One vertical lift, driven by a ball screw, needs its backbone; 20 a year. Measure from the foot, the upright's face and the centreline.

The upright has M8 threads at ±35, heights 59, 156 and 253, and 5 mm dowels at (22, 24) and (-22, 224). Two size-15 rails, 240 long, stand 108 apart from height 16, with M4 screws at 60 pitch. Their seats lie 33 out. The screw axis is 39 out; its nut bracket, 54 wide, reaches back to 18. The top bearing block, 60 wide, reaches 31 behind the axis, with M5 at ±24, height 291, and 4 mm dowels at ±15, height 277.

A drive plate hangs under the foot and takes 4.2 kN of thrust at the screw axis. An M12 sensor passes through at +19, height 140. The rails may lean 0.05 in 100. Above height 330 a moving table passes 42 out.

A U-section lets the screw and nut run between the rails rather than in front of them. I mill it from 6061-T6, 130 wide and 33 deep. The 8 mm web puts the bearing block's back at the right distance. The 22 mm legs are 86 apart, which clears the 54 mm bracket.

Both rail seats are cut in one set-up. A lip 1.5 mm high beside the far rail is the edge it is pushed against. The dowels enter a round hole and a slot 205 mm apart; 0.017 mm of play over that turns the channel by 0.008 per 100.

The drive plate hangs on four M6 threads, 7 and 26 mm from the back in the legs. Prying about the back edge, the outer pair takes 4,200 x 39 x 26 / (2 x (7² + 26²)) = 2.9 kN a screw, so the threads are 17 mm deep. The channel runs on to height 354, with some spare threads near the top.

The part in CadQuery (millimetres):

```python
"""Lift channel."""

import math
import cadquery as cq

PITCH = {3: 0.5, 4: 0.7, 6: 1}
TAP_DRILL = {3: 2.5, 4: 3.3, 6: 5}
CLEARANCE = {5: 5.5, 8: 9}
COUNTERBORE = {5: 9.5}
SINK = {5: 5.5}
PIN_4 = (4, 10)
PIN_5 = (5, 12)
PIN_FLOAT = 1  # a dowel's slot has the dowel's width, H9, and leaves it this much room at each end
GUIDE_15 = {"width": 15, "pitch": 60}
SHOULDER = 1.5
SADDLE_TOP = 135
DECK_T = 10
DECK_TOP = SADDLE_TOP + DECK_T
CHANNEL_SCREWS = [(s * 35, z) for s in (1, -1) for z in (85, 182, 279)]
CHANNEL_DOWELS = [(22, 50), (-22, 250)]
LIFT_SENSOR = (19, 166)
LIFT_SENSOR_HOLE = 12.5
CASE_Z = 171
BACKING = 31
CHANNEL_W, CHANNEL_D, CHANNEL_WEB, CHANNEL_LEG, CHANNEL_TOP = 130, 33, 8, 22, 525
TALL = {"case_y": BACKING + CHANNEL_WEB, "top": 281, "rail_l": 240, "rail_z": 136}
LIFT_RAIL_Y = 54
TALL_CASE_SCREWS, TALL_CASE_DOWELS = [(x, s * LIFT_RAIL_Y) for x in (13, 32) for s in (1, -1)], [(22.5, s * LIFT_RAIL_Y) for s in (1, -1)]  # up into the channel's legs
TOP_BLOCK_H = 20
TOP_BLOCK_SCREWS = (-24, 24)
HEEL_DOWELS = [(-15, -4), (15, -4)]


def both(half):
    return (-half, half)


def drill(body, face, points, d, depth):
    """Holes from the face, against its normal."""
    return body.copyWorkplane(face).pushPoints(points).circle(d / 2).cutBlind(-depth)


def tap(body, face, points, m, depth):
    body = drill(body, face, points, m, depth)
    return drill(body, face, points, TAP_DRILL[m], depth + 2 * PITCH[m])


def pin_room(pin):
    """Diameter and depth of the hole for half a dowel."""
    return pin[0], pin[1] / 2 + 0.5


def hole_and_slot(body, face, points, d, depth):
    """For two dowels that stand in another piece: a round hole locates the first, and a slot that points at it takes the second."""
    first, second = points
    angle = math.degrees(math.atan2(second[1] - first[1], second[0] - first[0]))
    body = drill(body, face, [first], d, depth)
    return body.copyWorkplane(face).pushPoints([second]).slot2D(d + 2 * PIN_FLOAT, d, angle).cutBlind(-depth)


def rail_holes(g, length):
    count = int((length - 12) // g["pitch"]) + 1
    return [(k - (count - 1) / 2) * g["pitch"] for k in range(count)]


def lift_rail_screws(lift):
    return [(y, lift["rail_z"] + z) for y in both(LIFT_RAIL_Y) for z in rail_holes(GUIDE_15, lift["rail_l"])]


CHANNEL_TIES = [(y, DECK_TOP + z - CASE_Z) for y, z in CHANNEL_SCREWS]
CHANNEL_TOP_SCREWS = [(y, TALL["top"] + TOP_BLOCK_H / 2) for y in TOP_BLOCK_SCREWS]
CHANNEL_PINS, CHANNEL_TOP_PINS = [(y, DECK_TOP + z - CASE_Z) for y, z in CHANNEL_DOWELS], [(y, TALL["top"] + z) for y, z in HEEL_DOWELS]
CHANNEL_FOOT_PINS = [(TALL["case_y"] - x, y) for x, y in TALL_CASE_DOWELS]

top = CHANNEL_TOP - CASE_Z
half_w = CHANNEL_W / 2
inner = half_w - CHANNEL_LEG
datum = LIFT_RAIL_Y + GUIDE_15["width"] / 2

back = cq.Workplane("YZ")
web = cq.Workplane("YZ", origin=(CHANNEL_WEB, 0, 0))
front = cq.Workplane("YZ", origin=(CHANNEL_D, 0, 0))
foot = cq.Workplane(cq.Plane(origin=(0, 0, 0), xDir=(1, 0, 0), normal=(0, 0, -1)))
head = cq.Workplane("XY", origin=(0, 0, top))
near = cq.Workplane("XZ", origin=(0, -half_w, 0))

part = (
    cq.Workplane("XY")
    .polyline([
        (0, -half_w),
        (CHANNEL_D, -half_w),
        (CHANNEL_D, -inner),
        (CHANNEL_WEB, -inner),
        (CHANNEL_WEB, inner),
        (CHANNEL_D, inner),
        (CHANNEL_D, datum),  # the far rail's datum
        (CHANNEL_D + SHOULDER, datum),
        (CHANNEL_D + SHOULDER, half_w),
        (0, half_w),
    ])
    .close()
    .extrude(top)
)

# through the web
part = drill(part, web, CHANNEL_TIES, CLEARANCE[8], CHANNEL_WEB)
part = hole_and_slot(part, web, CHANNEL_PINS, PIN_5[0], CHANNEL_WEB)
part = hole_and_slot(part, web, CHANNEL_TOP_PINS, PIN_4[0], CHANNEL_WEB)
part = drill(part, web, CHANNEL_TOP_SCREWS, CLEARANCE[5], CHANNEL_WEB)
part = part.copyWorkplane(back).pushPoints(CHANNEL_TOP_SCREWS).circle(COUNTERBORE[5] / 2).cutBlind(SINK[5])
part = drill(part, web, [(LIFT_SENSOR[0], DECK_TOP + LIFT_SENSOR[1] - CASE_Z)], LIFT_SENSOR_HOLE, CHANNEL_WEB)
part = drill(part, web, [(y, top - 15) for y in both(39)], 4, CHANNEL_WEB)

# into the legs
part = tap(part, foot, [(TALL["case_y"] - x, y) for x, y in TALL_CASE_SCREWS], 6, 17)
part = drill(part, foot, CHANNEL_FOOT_PINS, *pin_room(PIN_5))
part = tap(part, front, lift_rail_screws(TALL), 4, 12)
part = tap(part, head, [(CHANNEL_D / 2, y) for y in both(LIFT_RAIL_Y)], 4, 8)
part = tap(part, near, [(19, top - z) for z in (54, 63, 75)], 3, 6)

result = part
```
